A thermocouple gauge reads the pressure in a vacuum pump's backing pipe, and this port connects the two. The pipe is stainless, 28 mm outside with a 1.5 mm wall, and has a 13 mm hole in its upper side whose axis crosses the pipe's axis at a right angle and leans 7° off upright. At the outer end the gauge screws in with a 1/8 NPT thread sealed with PTFE tape; it weighs 95 g with its plug, is replaced with a spanner, and must see the pipe's pressure of about 0.1 mbar without a leak, in 200 pumps a year.

One end is welded into a thin pipe and the other takes a taper thread, so the two ends need different diameters. I turn the port from 304L bar, which welds to the pipe.

- **Neck:** 12.8 mm, with 0.1 mm play all round in the hole. It goes 3.5 mm below the pipe's crown. At the neck's sides the pipe's inner wall lies 3.3 mm below the crown, so the neck passes through all round.
- **Head:** 16 mm across, over the outer 16 mm of the 30 mm length. It leaves 2.9 mm of metal round the thread relief, where the neck's diameter would leave 1.3 mm. It starts 10.5 mm above the pipe's crown and leaves the weld open to the torch.
- **Thread:** 7.5 mm long, with a 2 mm relief of 10.24 mm behind it. The 8.5 mm tapping hole goes 14 mm deep, which still ends within the head. A stock tap must reach about 12 mm in from the mouth, and its nose is about 8 mm across. If the 7.5 mm passage began right behind the relief, 9.5 mm in, it would stop the nose there, and the thread would stay about 2.5 mm short of its depth and too tight for the gauge.
- **Passage:** 7.5 mm right through to the pipe.

The part in OpenSCAD (millimetres):

```openscad
// Gauge port.

$fn = 96;

EDGE = 0.5;
PORT_NECK = 12.8;
PORT_D = 16;
PORT_L = 30;
PORT_BORE = 7.5;
NPT = 10.24;
NPT_TAPER = 1 / 16;
NPT_L = 7.5;
NPT_RELIEF = 2;
NPT_DRILL = 8.5;
NPT_DEPTH = 14;  // of the tapping hole: a stock tap reaches about 12 in
NPT_TIP = round((NPT - (NPT_L + NPT_RELIEF / 2) * NPT_TAPER) * 100) / 100;  // the taper thread is drawn plain at its small end

eps = 0.01;

module rod(d, z0, z1) {
    translate([0, 0, z0])
        cylinder(d = d, h = z1 - z0);
}

module chamfered_rod(d, z0, z1, edge) {
    hull() {
        rod(d - 2 * edge, z0, z1);
        rod(d, z0 + edge, z1 - edge);
    }
}

difference() {
    union() {
        chamfered_rod(PORT_D, PORT_L - 16, PORT_L, EDGE);
        rod(PORT_NECK, 0, PORT_L);
    }
    rod(NPT_TIP, PORT_L - NPT_L - eps, PORT_L + eps);
    rod(NPT, PORT_L - NPT_L - NPT_RELIEF, PORT_L - NPT_L);
    rod(NPT_DRILL, PORT_L - NPT_DEPTH, PORT_L + eps);
    rod(PORT_BORE, -eps, PORT_L + eps);
}
```
